- Carries a robot arm for loads of 4 kg and houses its waist drive; indoors, 1,000 a year. Datum: waist axis on the stand, x forward, z up, mm.
- Stand: four M8 on a 160 square; pins touch y 98 and x 104, below z 8.
- Reducer: Ø90 body, Ø115 flange on z 182, twelve M4 on Ø102; grease ways at z 175, front and rear.
- Turntable underside: z 201. Its stop lug circles at radius 64.5–69.5, down to z 190.5.
- Lug pushes a dog (10 thick, radius 64.3–82.7) against two buffers (radius 71–83, 65° long, 12 deep), starting 10° either side of +y.
- Motor: 60 square, upright at x -60, z 17–121. Bracket on rear face x -105: M5 at y ±25, z 166 and 180.
- Connector box, same face: M4 at y ±52, z 30; y ±48, z 182.
- Floor plate: 160 × 108 × 4, its middle at x -20; M4 at x -82, -20 and 42, y ±48.
- Rear face also: earth lug, M4 at y 51, z 150; tie plate for the cable bundle, M3 at y 51, z 57.7 and 71.7.
- Pins, both on +y: Ø3 at radius 51 clocks the reducer's flange; a Ø5 gauge pin at radius 77 in the deck sets the axis' origin.
- Lifting jig: M6 in the deck at x -84, y ±53.
- Loads: 204 N m tilting, 137 N m twisting.

The base is a closed box with a motor inside, so it is sand cast in A356 round one core and milled where things seat. At 1,000 a year a pattern pays and a die of this size hardly would.

Most walls are about 12.5 thick, with ribs from deck to floor. Tilting puts 204/0.16/2 = 640 N on each of two foot bolts, which seat on 19 of metal.

A 92 × 142 window in the rear lets the motor in. The floor opening is closed by a plate in a 7 deep recess, clear of the stand.

The dog's groove is 9.3 deep, which gives a 10 thick dog 1.3 of room under the turntable. The buffer seats go down to 12. That 2.7 step is more than the 2 a buffer can lift, so it stays shut in. The deck keeps 7 of metal under these seats.

Two faces at the foot are milled for the stand's pins.

CAD program (CadQuery, mm):

```python
"""Base."""

import math
import cadquery as cq

DRAFT = 1.2
STOCK = 2
BLEND = 3
LEAD_IN = 0.5
TIGHT = 0.02
PITCH = {3: 0.5, 4: 0.7, 5: 0.8, 6: 1}
CLEARANCE = {8: 9}
CLOCK_PIN = 3
PIN_SEAT = 4.5
ORIGIN_PIN = 5
BOLT_CIRCLE, BOLTS, BOLT, BOLT_START, BODY_D = 102, 12, 4, 15, 90  # J1 reducer
BASE_HEIGHT, FOOT, FOOT_HEIGHT, FOOT_SEAT, FOOT_BOLTS, FOOT_CORNER = 199, 200, 20, 19, 160, 24
LOBE_REACH, LOBE_CORNER, SIDE_LOBE, END_LOBE, BASE_BACK, FRONT_FLAT = 111, 102, 58, 64, 105, 106
BASE_WALL = 12.5
BASE_RIB_X = 20
DECK_RIM, DECK_DROP, DECK_UNDER, J1_SEAT, J1_WELL = 88, 11, 168, 182, 118
RIB_PANEL, RIB_PANEL_Z, RIB_PITCH, RIB_GROOVE, RIB_DEPTH, RIB_COUNT = (84, 92), 128, 9, 5, 3, 9
LEDGES_Z = (102, 180)
BASE_WINDOW, BASE_WINDOW_Z = (92, 142, 10), 84
FLOOR_OPENING = (140, 84, 16)
FLOOR_PLATE = (160, 108, 20)
FLOOR_X = -20
FLOOR_RECESS = 7
FLOOR_T = 16
FLOOR_HOLES = [(u, v) for u in (-62, 0, 62) for v in (-48, 48)]
BRACKET_HOLES = [(u, v) for u in (-25, 25) for v in (166, 180)]
DATUM_SIDE, DATUM_FRONT, DATUM_HEIGHT = 98, 104, 8  # reference faces of the foot, pushed against three pins of the stand
J1_PORT_Z = 175
J1_ORIGIN_R = 77
BASE_EARTH = (-51, 150)
JIG_HOLES = [(-84, -53), (-84, 53)]
BOX_HOLES = [(-52, 30), (52, 30), (-48, 182), (48, 182)]
BUFFER_T = 12
STOP_IN = 64
STOP_LANE = 71
STOP_OUT = 83
STOP_DEPTH = 9.3
ABUTMENT_AT = 90
ABUTMENT = 20
J1_BUFFER = 65
TIE_AT, TIE_SCREWS = (38, 81.7), [(10, -13), (24, -13)]
UP = (True, True, False)
CENTRE = [(0, 0)]


def right(x):
    return cq.Plane((x, 0, 0), (0, 1, 0), (1, 0, 0))


def left(x):
    return cq.Plane((-x, 0, 0), (0, -1, 0), (-1, 0, 0))


def front(y):
    return cq.Plane((0, y, 0), (-1, 0, 0), (0, 1, 0))


def back(y):
    return cq.Plane((0, y, 0), (1, 0, 0), (0, -1, 0))


def top(z):
    return cq.Plane((0, 0, z), (1, 0, 0), (0, 0, 1))


def under(z):
    return cq.Plane((0, 0, z), (1, 0, 0), (0, 0, -1))


def at(plane, u, v, turn=0):
    """The plane with its origin moved to u, v, and turned."""
    return cq.Plane(cq.Location(plane) * cq.Location((u, v, 0), (0, 0, 1), turn))


def polar(r, angle):
    return r * math.cos(math.radians(angle)), r * math.sin(math.radians(angle))


def ring(d, count, start=0):
    return [polar(d / 2, start + 360 * k / count) for k in range(count)]


def rounded(size, grow=0):
    """A rectangle (width, height, corner radius)."""
    return cq.Sketch().rect(size[0] + 2 * grow, size[1] + 2 * grow).vertices().fillet(size[2] + grow)


def arc_band(plane, inside, outside, start, sweep, rise, corner):
    """Part of a ring, with rounded corners."""
    middle, end = start + sweep / 2, start + sweep
    return (
        cq.Workplane(plane)
        .moveTo(*polar(inside, start))
        .lineTo(*polar(outside, start))
        .threePointArc(polar(outside, middle), polar(outside, end))
        .lineTo(*polar(inside, end))
        .threePointArc(polar(inside, middle), polar(inside, start))
        .close()
        .extrude(rise)
        .edges("|Z")
        .fillet(corner)
    )


def drafted(plane, points, size, height, draft=DRAFT):
    """Rounded rectangles drawn up from the plane, narrowing as they go."""
    return cq.Workplane(plane).pushPoints(points).placeSketch(rounded(size)).extrude(height, taper=draft)


def turned(profile):
    """The solid of a half section, (radius, z) round its outline."""
    return cq.Workplane("XZ").polyline(profile).close().revolve(360, (0, 0, 0), (0, 1, 0))


def face_off(plane):
    return cq.Workplane(plane).box(1200, 1200, 20, centered=UP)


def pocket(plane, outline, rise):
    """Clears the outline from rise above the plane down to it."""
    return cq.Workplane(plane).placeSketch(outline).extrude(rise)


def drill_point(d, depth):
    return [(0, -depth - d / 2 * math.tan(math.radians(20))), (d / 2, -depth)]


def drills(plane, points, profile):
    drill = turned(profile).val()
    return cq.Workplane(plane).pushPoints(points).eachpoint(lambda loc: drill.moved(loc), True)


def holes(plane, points, d, depth):
    return drills(plane, points, [*drill_point(d, depth), (d / 2, 0), (0, 0)])


def tapped(plane, points, d, depth, drilled=0):
    core, drilled = round(d - PITCH[d], 1), drilled or depth + 2 * PITCH[d]
    return drills(plane, points, [*drill_point(core, drilled), (core / 2, -depth), (d / 2, -depth), (d / 2, 0), (0, 0)])


def reamed(plane, points, d, depth):
    core, drilled = round(d - 0.2, 1), depth + 1
    return drills(plane, points, [*drill_point(core, drilled), (core / 2, -depth), (d / 2, -depth), (d / 2, 0), (0, 0)])


def seat(plane, d, depth):
    """A seat is finished to H7 and has a lead-in."""
    return drills(plane, CENTRE, [(0, -depth), (d / 2, -depth), (d / 2, -LEAD_IN), (d / 2 + LEAD_IN, 0), (0, 0)])


# midway between two screws
FLANGE_PIN = polar(BOLT_CIRCLE / 2, 90 + (BOLT_START + 180 / BOLTS) % (360 / BOLTS))
FLOOR_FACE = at(under(FLOOR_RECESS), FLOOR_X, 0)
J1_BUFFER_STARTS = (ABUTMENT_AT + ABUTMENT / 2, ABUTMENT_AT - ABUTMENT / 2 - J1_BUFFER)
BASE_TIE_FACE = at(left(BASE_BACK), -TIE_AT[0], TIE_AT[1], -90)
FEET = [(u * FOOT_BOLTS / 2, v * FOOT_BOLTS / 2) for u in (-1, 1) for v in (-1, 1)]
J1_PORTS = [at(left(BASE_BACK), 0, J1_PORT_Z), at(right(FRONT_FLAT), 0, J1_PORT_Z)]


def base_plan(z, height, inset=0, sides=0, rear=0):
    """Four lobes; the walls of the side lobes lean for draft."""
    w, e, reach, corner = SIDE_LOBE - inset, END_LOBE - inset, LOBE_REACH - inset, LOBE_CORNER - inset
    lean, stern = 1.5, -BASE_BACK - STOCK + rear
    return (
        cq.Workplane(top(z))
        .moveTo(stern - 2, 0)
        .lineTo(stern, -e)
        .lineTo(-w, -e)
        .lineTo(lean - w, sides - corner)
        .threePointArc((0, sides - reach), (w - lean, sides - corner))
        .lineTo(w, -e)
        .lineTo(corner - 8, -e)
        .threePointArc((reach - 3, 0), (corner - 8, e))
        .lineTo(w, e)
        .lineTo(w - lean, corner - sides)
        .threePointArc((0, reach - sides), (lean - w, corner - sides))
        .lineTo(-w, e)
        .lineTo(stern, e)
        .close()
        .extrude(height)
        .edges("|Z")
        .filter(lambda edge: edge.Center().x > -w - 1)
        .fillet(6)
    )


height = BASE_HEIGHT + STOCK
lobes = base_plan(-2 * STOCK, height + 2 * STOCK)
# the deck falls away outside the turntable, and the rear lobe stays level
body = lobes.cut(turned([(DECK_RIM - 5, height), (DECK_RIM + 45, BASE_HEIGHT - DECK_DROP - 8.4), (DECK_RIM + 45, 220), (DECK_RIM - 5, 220)]))
body = (
    body.faces("%CONE")
    .edges()
    .filter(lambda edge: edge.Center().z < height - 0.01 and edge.geomType() != "LINE")
    .fillet(BLEND)
)
rear_lobe = cq.Workplane("XY", origin=(-100 - SIDE_LOBE, 0, 100)).box(200, 2 * END_LOBE + 8, 300, centered=UP)
body = body.union(lobes.intersect(rear_lobe))
body = body.cut(face_off(right(FRONT_FLAT)))  # a flat on the front lobe stands on the fixture
# the side lobes tuck in to the foot
for s in (1, -1):
    tuck = [(s * FOOT / 2, 8), (s * FOOT / 2, -10), (s * 130, -10), (s * 130, 70), (s * (LOBE_REACH + 1), 70)]
    body = body.cut(cq.Workplane("YZ").polyline(tuck).close().extrude(FOOT / 2, both=True))
foot = drafted(back(0), [(0, FOOT_HEIGHT / 2 - 8)], (FOOT - 2, FOOT_HEIGHT + 22, 4), FOOT / 2 + 5).mirror("XZ", union=True)
foot = foot.intersect(pocket(top(-2 * STOCK), rounded((FOOT - 1, FOOT - 1, FOOT_CORNER)), FOOT_HEIGHT + 10))
body = body.union(foot)
# ribbed panel in each side lobe, and ledges on its flanks
panel_floor, groove_floor = [base_plan(0, height, sides=k * RIB_DEPTH) for k in (1, 2)]
grooves = [((k - RIB_COUNT // 2) * RIB_PITCH, RIB_PANEL_Z) for k in range(RIB_COUNT)]
for plane in (front(-LOBE_REACH - 1), back(LOBE_REACH + 1)):
    body = body.cut(drafted(plane, [(0, RIB_PANEL_Z)], (*RIB_PANEL, 4), 16, draft=5).cut(panel_floor))
    body = body.cut(drafted(plane, grooves, (RIB_GROOVE + 1, RIB_PANEL[1] - 8, 2), 16, draft=3).cut(groove_floor))
for plane in (back(1 - END_LOBE), front(END_LOBE - 1)):
    ledges = [(0, z) for z in LEDGES_Z]
    body = body.union(drafted(plane, ledges, (2 * SIDE_LOBE + 5, 9, 2), LOBE_CORNER - END_LOBE - 7, draft=2))

room = base_plan(FLOOR_T, BASE_HEIGHT, BASE_WALL, 3, 12).faces("<Z").edges().fillet(BLEND)
hub, deck, groove = J1_WELL / 2 + 8, BASE_HEIGHT - BASE_WALL, BASE_HEIGHT - BUFFER_T - 7  # the deck is thicker under the stop's groove
room = room.cut(turned([
    (0, DECK_UNDER), (hub - 4, DECK_UNDER), (hub, DECK_UNDER + 4), (hub, groove - 4), (hub + 4, groove), (DECK_RIM + 14, groove),
    (DECK_RIM + 30, deck - DECK_DROP - 2), (150, deck - DECK_DROP - 2), (150, 230), (0, 230),
]))
# ribs from the deck to the floor
side_ribs = [(u * BASE_RIB_X, v * 90) for u in (-1, 1) for v in (-1, 1)]
room = room.cut(cq.Workplane("XY").pushPoints(side_ribs).box(BASE_WALL - 1, 64, BASE_HEIGHT, centered=UP))
room = room.cut(cq.Workplane("XY", origin=(90, 0, 0)).box(64, BASE_WALL - 1, BASE_HEIGHT, centered=UP))
# carries the grease way
room = room.cut(cq.Workplane("XY", origin=(-90, 0, DECK_UNDER)).box(64, BASE_WALL - 1, BASE_HEIGHT, centered=UP))
room = room.cut(cq.Workplane(left(BASE_BACK - 20)).pushPoints(BOX_HOLES).circle(13 / 2).extrude(20))
room = room.union(cq.Workplane(top(DECK_UNDER - 5)).circle(BODY_D / 2 - STOCK).extrude(BASE_HEIGHT + 12 - (DECK_UNDER - 5)))
room = room.union(cq.Workplane(top(J1_SEAT + STOCK)).circle(J1_WELL / 2 - STOCK).extrude(BASE_HEIGHT + 12 - (J1_SEAT + STOCK)))
room = room.union(pocket(at(top(-12), FLOOR_X, 0), rounded(FLOOR_OPENING), FLOOR_T + 14))
room = room.union(pocket(at(left(BASE_BACK - 16), 0, BASE_WINDOW_Z), rounded(BASE_WINDOW, -STOCK), 28))

# mounting face, deck and box face
for plane in (under(0), top(BASE_HEIGHT), left(BASE_BACK)):
    body = body.cut(face_off(plane))
base = body.cut(room)

# bottom plate recess, side and front reference faces, foot bolt seats
base = base.cut(
    pocket(FLOOR_FACE, rounded(FLOOR_PLATE, 0.5), FLOOR_RECESS)
    .add(pocket(at(under(DATUM_HEIGHT), 0, -DATUM_SIDE - 12), rounded((FOOT + 20, 24, 10)), DATUM_HEIGHT))
    .add(pocket(at(under(DATUM_HEIGHT), DATUM_FRONT + 12, 0), rounded((24, FOOT / 2, 10)), DATUM_HEIGHT))
    .add(cq.Workplane(top(FOOT_SEAT)).pushPoints(FEET).circle(18 / 2).extrude(4))
)

# groove for the dog, lane for the striker, buffer seats
stop = arc_band(top(BASE_HEIGHT - STOP_DEPTH), STOP_IN, STOP_OUT, J1_BUFFER_STARTS[0], 360 - ABUTMENT, STOP_DEPTH, 8)
stop = stop.union(arc_band(top(BASE_HEIGHT - STOP_DEPTH), STOP_IN, STOP_LANE, ABUTMENT_AT - ABUTMENT, 2 * ABUTMENT, STOP_DEPTH, 3))
for start in J1_BUFFER_STARTS:
    stop = stop.union(arc_band(top(BASE_HEIGHT - BUFFER_T), STOP_LANE, STOP_OUT, start, J1_BUFFER, BUFFER_T, 4))
base = base.cut(stop)

# reducer well and seat
well = cq.Workplane(top(J1_SEAT)).circle(J1_WELL / 2).extrude(BASE_HEIGHT - J1_SEAT)
base = base.cut(well.union(seat(top(J1_SEAT), BODY_D, J1_SEAT - DECK_UNDER + 1)))

# motor window
base = base.cut(pocket(at(left(BASE_BACK - 13), 0, BASE_WINDOW_Z), rounded(BASE_WINDOW), 13))

# bottom plate screws and foot bolts
drilling = tapped(FLOOR_FACE, FLOOR_HOLES, 4, 11)
drilling = drilling.add(holes(under(0), FEET, CLEARANCE[8], FOOT_HEIGHT + 3))
# J1 origin, screws and pin of the reducer's flange, lifting jig holes
drilling = drilling.add(reamed(top(BASE_HEIGHT), [polar(J1_ORIGIN_R, ABUTMENT_AT)], ORIGIN_PIN, 8))
drilling = drilling.add(tapped(top(J1_SEAT), ring(BOLT_CIRCLE, BOLTS, BOLT_START), BOLT, 9))
drilling = drilling.add(reamed(top(J1_SEAT), [FLANGE_PIN], CLOCK_PIN - TIGHT, PIN_SEAT))
drilling = drilling.add(tapped(top(BASE_HEIGHT), JIG_HOLES, 6, 16))
# bracket, box, earth and tie plate screws
drilling = drilling.add(tapped(left(BASE_BACK), BRACKET_HOLES, 5, 14))
drilling = drilling.add(tapped(left(BASE_BACK), BOX_HOLES, 4, 14))
drilling = drilling.add(tapped(left(BASE_BACK), [BASE_EARTH], 4, 6.5))
drilling = drilling.add(tapped(BASE_TIE_FACE, TIE_SCREWS, 3, 6))
# grease ways
for port in J1_PORTS:
    drilling = drilling.add(tapped(port, CENTRE, 6, 8, drilled=FRONT_FLAT - BODY_D / 2 + 1))
base = base.cut(drilling)

result = base
```
